At each heel strike of a prosthetic foot, 1,950 N lands about 38 mm behind the vertical screw axis, and this cushion must let the back of the heel sink 15 to 30 mm and come back. Take the heel's outer sole as height zero. Above is a wooden keel whose flat underside crosses the axis at 36 mm and rises rearward at 30°; 26 mm ahead of the axis that slope ends and a firmer rubber forefoot begins. Outside, the foot ends at height zero and 58 mm behind the axis, and a foam skin at least 3 mm thick must fit within that. A washer 28 mm across goes up along the axis to the keel, followed by a screw inside a lining of skin. 6,000 pieces a year are wanted, for use in sweat and damp.

Travel needs height, so the cushion fills the whole space under the sloping keel: about 55 mm at the back, thinning to where the slope ends, 26 mm ahead of the axis. A sink of 22 mm then squeezes the back by 22 / 55 = 40%, which a soft foam can take and a solid rubber of this height could not without being far stiffer.

The material is polyurethane foam of 0.25 g/cm³ and about 1 MPa; the charge poured into the mould sets the density, so the stiffness can be tuned without new tooling. At 1 MPa it is too soft. The cushion folds about its front edge, 64 mm ahead of the load, so at a sink of 22 mm its 3,300 mm² are squeezed by only about 24% on average. They push back with 0.24 × 1 × 3,300 = 790 N, centred some 46 mm behind that edge, which holds 790 × 46 / 64 = 570 N of the 1,950 N. Even if the skin's walls doubled this, the heel would sink 22 × 1,950 / 1,140 = 38 mm, 8 mm too far. Before it is made, the charge must be raised to give about 3 MPa. That takes near 0.43 g/cm³, as stiffness grows with about the square of density, and the cushion alone then sinks 22 × 1,950 / 1,710 = 25 mm. The real give is still to be tested.

It stops about 5 mm above the outer sole and 3 mm short of the back, to leave room for the skin. A 29 mm hole along the axis passes the washer with 0.5 mm all round. The mould has two parts, which meet along the sloping top and the side seam.

The part in CadQuery (millimetres):

```python
"""Heel wedge. The screw's axis is the z axis, the heel's outer sole lies at z = 10, and the toes point toward -x."""

import math
import cadquery as cq

HEEL_HEIGHT = 10
SYSTEM_HEIGHT = 67  # heel sole to the centre of the domed mount for the leg, on top of the keel
DOME_SINK = 11.5  # the dome's centre lies this far under the top face
TOP = HEEL_HEIGHT + SYSTEM_HEIGHT + DOME_SINK
INNER_ROWS = [
    (55, -27, 18, 41, 29, 95, 90, 19, 11, 1.9, 3.3),
    (35, -27, 20, 54, 27, 98, 106, 14, 14, 1.9, 3.8),
    (15, -28, 24, 69, 24, 106, 111, 13, 18, 1.9, 4),
    (-5, -29, 29, 73, 23, 101, 117, 17, 18, 1.6, 4),
    (-25, -29, 32, 65, 21, 101, 106, 20, 18, 1.2, 3.9),
    (-45, -27, 38, 52, 18, 91, 74, 20, 16, 1.4, 3.8),
    (-65, -25, 44, 40, 16, 80, 51, 17, 12, 1.6, 3.8),
    (-85, -24, 49, 30, 14, 73, 34, 11, 9, 1.8, 3.6),
    (-105, -25, 52, 23, 12, 55, 25, 5, 6, 1.9, 3.4),
    (-125, -30, 51, 16, 12, 37, 25, 5, 4, 2.1, 3.3),
    (-145, -26, 46, 16, 13, 32, 23, 9, 8, 2.5, 3.1),
    (-165, -22, 40, 18, 14, 30, 22, 12, 8, 2.8, 3),
    (-185, -21, 42, 19, 15, 27, 22, 15, 12, 3, 3),
    (-205, -18, 42, 21, 16, 25, 22, 16, 15, 3, 3),
]
INNER_SWELLS = [(3, 80, -1, 22, 14, 6), (2, 86, 1, 22, 16, 7), (34, 80, -1, 19, 28, -4)]
INNER_TOES = [
    dict(tip=-192, round=7, full=(1.5, 1.5), lanes=16,
         rows=[(-106, None, -13, 44, 6), (-130, None, -14, 33, 8), (-154, None, -13, 29, 13), (-178, None, -6, 25, 13), (-202, None, -6, 23, 15)]),
    dict(tip=-160, round=13, full=(1.8, 1.8), lanes=22,
         rows=[(-110, -5, None, 32, 5), (-130, -3, None, 25, 7), (-150, 2, None, 20.5, 11), (-170, 7, None, 20, 11)]),
]
INNER = dict(rows=INNER_ROWS, toes=INNER_TOES, swells=INNER_SWELLS, heel_round=28, heel_lean=0.25, land=1, cleft=-137, steps=22)
HEEL_BULGE_Z = 31  # the back of the heel leans forward about this height
FOREFOOT_X = -90  # from here on the sections follow the toes
TOE_ROOT_LENGTH, TOE_ROOT_SKEW, TOE_ROOT_LEAD = 26, 0.7, 3  # the toes grow out of the instep along a slanted line, which starts this far behind the sandal gap
CLEFT_LIP = (6, 16)  # how far back the sandal gap's root is rounded, above and below
CLEFT_HOLLOW, CLEFT_HOLLOW_SIZE = (0.2, 0.55), (14, 6.5)  # the foot thins toward it by these shares, above and below; half length and half width of those hollows
GROOVE_SHARPNESS = 5  # the higher, the less the grooves between the toes are filled
FLANK_CROWD, SEAM_CROWD, TOE_CROWD = 0.15, 0.3, 0.7  # how the surface's points gather at the flanks, at the seam and over the nails
KEEL_UNDER, KEEL_SLOPE = 46, 30  # the underside crosses the screw's axis at this height and rises rearward
BELLY_X = -26
SEAT_D = 29


def mix(a, b, t):
    return a + (b - a) * t


def ease(t):
    """A smooth step from 0 to 1."""
    t = min(max(t, 0), 1)
    return t * t * (3 - 2 * t)


def crowded(t, within):
    """From 0 to 1, but with even steps of t crowding toward 0 within this share of the way."""
    return t * t * (1 + within) / (t + within)


def arch(rise, full):
    """The height of a rounded section, from 0 at its edge (rise 0) to 1 at its crown (rise 1)."""
    rise = min(max(rise, 0), 1)
    return math.sqrt(full * rise / (full * rise + 1 - rise))


def faired(rows, x):
    """The sizes at x, on fair curves (cubic B-splines) along evenly spaced rows."""
    v = (x - rows[0][0]) / (rows[1][0] - rows[0][0])
    k = min(max(math.floor(v), 0), len(rows) - 2)
    t = min(max(v - k, 0), 1)
    w = [(1 - t) ** 3 / 6, (3 * t**3 - 6 * t * t + 4) / 6, (-3 * t**3 + 3 * t * t + 3 * t + 1) / 6, t**3 / 6]
    if k == 0:
        w = [0, w[1] + 2 * w[0], w[2] - w[0], w[3]]
    if k == len(rows) - 2:
        w = [w[0], w[1] - w[3], w[2] + 2 * w[3], 0]
    near = [rows[min(max(k + i, 0), len(rows) - 1)][1:] for i in (-1, 0, 1, 2)]
    return [None if a is None else a * w[0] + b * w[1] + c * w[2] + d * w[3] for a, b, c, d in zip(*near)]


def station(form, x, across):
    """The body at x, at a share of its width from the inner side: x, y, the seam's z, the heights above and below it, and the share of the row's width."""
    y0, y1, seam0, seam1, roof0, roof1, sole0, sole1, full_up, full_down = faired(form["rows"], x)
    heel = 1 - (max(x - form["rows"][0][0] + form["heel_round"], 0) / form["heel_round"]) ** 2
    share, rise = 0.5 + (across - 0.5) * math.sqrt(heel), 4 * across * (1 - across)
    seam = mix(seam0, seam1, share)
    above = (mix(roof0, roof1, share) - seam) * arch(rise, full_up)
    below = (seam - mix(sole0, sole1, share)) * arch(rise, full_down) * arch(heel, full_down)
    return x, mix(y0, y1, share), seam, above, below, share


def toe_sizes(form, toe, x):
    """One toe at x: the y of its middle, its half width, and the z of its top and its underside."""
    *sides, top, under = faired(toe["rows"], x)
    y0, y1 = (flank if side is None else side for side, flank in zip(sides, faired(form["rows"], x)))
    return (y0 + y1) / 2, (y1 - y0) / 2, top, under


def toe_end(toe, x):
    """What the toe's round end leaves of its section at x, from 1 to 0 at the tip."""
    return 1 - max(1 + (toe["tip"] - x) / toe["round"], 0) ** 2


def fork(form, inner, outer):
    """The x at which two neighbouring toes part."""
    def edge(toe, side):
        middle, half = toe_sizes(form, toe, x)[:2]
        return middle + side * half * math.sqrt(toe_end(toe, x))

    x = max(inner["tip"], outer["tip"])
    while x < form["cleft"] and edge(inner, 1) < edge(outer, -1):
        x += 0.1
    return min(x, form["cleft"])


def sandal_gap(form, x):
    """The gap beside the big toe at x: the y of its middle, and its half width."""
    (big, big_half, *_), (second, second_half, *_) = (toe_sizes(form, toe, x) for toe in form["toes"][:2])
    return (big + big_half + second - second_half) / 2, (second - second_half - big - big_half) / 2


def toe_lanes(form, toe, neighbours):
    """Lines in plan that start on the instep, run along one toe and end on the seam round it."""
    def border(side, x):
        middle, half = toe_sizes(form, toe, x)[:2]
        other, other_half = toe_sizes(form, neighbours[side], x)[:2] if neighbours[side] else (middle, -half)
        return middle + side * min(half, (side * (other - middle) + half - other_half) / 2)

    root, count, steps, gap = toe["tip"] + toe["round"], toe["lanes"], form["steps"], sandal_gap(form, form["cleft"])[1]
    free = {side: fork(form, *(toe, other)[::side]) if other else root for side, other in neighbours.items()}
    reach = {side: math.pi / 2 + (x - root) / (2 * toe["round"]) if x > root else math.acos((root - x) / toe["round"]) for side, x in free.items()}
    first, last = (0.5 if other else 0 for other in neighbours.values())
    for j in range(count):
        place = (j + first) / (count - 1 + first + last)
        turn = mix(-reach[-1], reach[1], place)
        side = 1 if turn > 0 else -1
        if abs(turn) <= math.pi / 2:
            end_x, across, closed = root - toe["round"] * math.cos(turn), math.sin(turn), 0
        else:
            past = (abs(turn) - math.pi / 2) / (reach[side] - math.pi / 2)
            end_x, across = mix(root, free[side], math.sin(past * math.pi / 2) ** 1.4), side
            closed = side * gap * (1 - math.sqrt(1 - min(max(1 + (end_x - form["cleft"]) / gap, 0), 1) ** 2))
        # Lanes crowd toward a flank, where the skin is steep, and their points crowd toward the seam.
        flank = place if not first else 1 - place if not last else 1
        share = crowded(flank, FLANK_CROWD) if not first else 1 - crowded(flank, FLANK_CROWD) if not last else place
        middle, half = toe_sizes(form, toe, end_x)[:2]
        aside, length = middle + across * half - mix(border(-1, end_x), border(1, end_x), share), FOREFOOT_X - end_x
        lane = []
        for k in range(steps, -1, -1):
            u = k / steps
            left = length * mix(mix(crowded(u, SEAM_CROWD), u, (1 - flank) ** 8 / 2), u**8, TOE_CROWD)
            x = end_x + left
            lane.append((x, mix(border(-1, x), border(1, x), share) + closed + aside * math.exp(-left / toe["round"]) * (1 - left / length)))
        yield lane


def forefoot(form, x, y):
    """The body at x, y, where it runs out into the toes, in the terms of station()."""
    y0, y1 = faired(form["rows"], x)[:2]
    _, _, seam, *body, share = station(form, x, (y - y0) / (y1 - y0))
    middle, gap = sandal_gap(form, x)
    toes = []
    for toe in form["toes"]:
        at, half, top, under = toe_sizes(form, toe, x)
        toes.append([high * arch(toe_end(toe, x) - ((y - at) / half) ** 2, full) for high, full in zip((top - seam, seam - under), toe["full"])])
    toes = [sum(high**GROOVE_SHARPNESS for high in half) ** (1 / GROOVE_SHARPNESS) for half in zip(*toes)]
    long, wide = CLEFT_HOLLOW_SIZE
    near = math.exp(-(((x - form["cleft"]) / long) ** 2) - ((y - middle) / wide) ** 2)
    from_gap = math.hypot(max(x - form["cleft"] + gap, 0), y - middle) - gap
    body = [high * (1 - hollow * near) * arch(1 - max(1 - from_gap / lip, 0) ** 3, 1) for high, hollow, lip in zip(body, CLEFT_HOLLOW, CLEFT_LIP)]
    grown = ease((form["cleft"] + TOE_ROOT_LEAD + TOE_ROOT_SKEW * max(y, 0) - x) / TOE_ROOT_LENGTH)
    above, below = (math.sqrt(mix(a * a, b * b, grown)) for a, b in zip(body, toes))
    return x, y, seam, above, below, share


def sculpted(form, x, y, z, share):
    """A point of the body with the swellings and the heel's lean on it."""
    for at_x, at_z, side, long, high, proud in form["swells"]:
        y += side * proud * (share if side > 0 else 1 - share) ** 2 * math.exp(-(((x - at_x) / long) ** 2) - ((z - at_z) / high) ** 2)
    return cq.Vector(x - form["heel_lean"] * ease(x / form["rows"][0][0]) * (z - HEEL_BULGE_Z), y, z)


def sections(form):
    """The points of the upper and the lower half of each section, from the heel to the line round the toes."""
    beside = [None, *form["toes"], None]
    toes = [[forefoot(form, *point) for point in lane] for i, toe in enumerate(form["toes"]) for lane in toe_lanes(form, toe, {-1: beside[i], 1: beside[i + 2]})]
    for lane in toes:
        lane[-1] = (*lane[-1][:3], 0, 0, lane[-1][5])
    heel, radius, last = form["rows"][0][0], form["heel_round"], len(toes) - 1
    xs = [heel - radius * (1 - math.cos(mix(0.03, math.pi / 2, k / 10))) for k in range(10)] + [mix(heel - radius, FOREFOOT_X, k / 22) for k in range(22)]
    lanes = [[station(form, x, mix(lane[0][5], (1 - math.cos(math.pi * i / last)) / 2, ease((x - FOREFOOT_X) / 60))) for x in xs] + lane for i, lane in enumerate(toes)]
    upper = [[sculpted(form, x, y, seam + above + form["land"], share) for x, y, seam, above, _, share in row] for row in zip(*lanes)]
    lower = [[sculpted(form, x, y, seam - below, share) for x, y, seam, _, below, share in row] for row in zip(*lanes)]
    return upper, lower


def fair_edge(points):
    """The uniform cubic B-spline with these control points, drawn through its points at the knots."""
    last = len(points) - 3
    through = [points[0]]
    for k in range(1, last):
        before = mix(points[k], points[k + 1], min(k, 2) / (min(k, 2) + 1))
        after = mix(points[k + 1], points[k + 2], 1 / (min(last - k, 2) + 1))
        through.append((before + after) * 0.5)
    through.append(points[-1])
    tangents = [(points[1] - points[0]) * 3, (points[-1] - points[-2]) * 3]
    return cq.Edge.makeSpline(through, tangents=tangents, parameters=[float(k) for k in range(last + 1)], scale=False)


def lofted(form):
    """The solid through the sections."""
    upper, lower = sections(form)
    wires = [
        cq.Wire.assembleEdges([fair_edge(a), cq.Edge.makeLine(a[-1], b[-1]), fair_edge(b[::-1]), cq.Edge.makeLine(b[0], a[0])])
        for a, b in zip(upper, lower)
    ]
    # The line round the toes is not flat, so a ruled face closes that end.
    ends = [cq.Face.makeFromWires(wires[0]), cq.Face.makeRuledSurface(fair_edge(upper[-1]), fair_edge(lower[-1]))]
    return cq.Solid.makeSolid(cq.Shell.makeShell([*cq.Solid.makeLoft(wires).Faces(), *ends]))


def under_keel(x):
    """The point of the keel's underside at x, in side view."""
    return x, KEEL_UNDER + x * math.tan(math.radians(KEEL_SLOPE))


def wedge_room():
    """All that lies under the keel's slope, from the slope's front end at BELLY_X rearward."""
    return (
        cq.Workplane("XZ")
        .polyline([(BELLY_X, 0), (80, 0), under_keel(80), under_keel(BELLY_X)])
        .close()
        .extrude(70, both=True)
    )


seat = cq.Workplane("XY").circle(SEAT_D / 2).extrude(TOP)

result = cq.Workplane(obj=lofted(INNER)).intersect(wedge_room()).cut(seat)
```
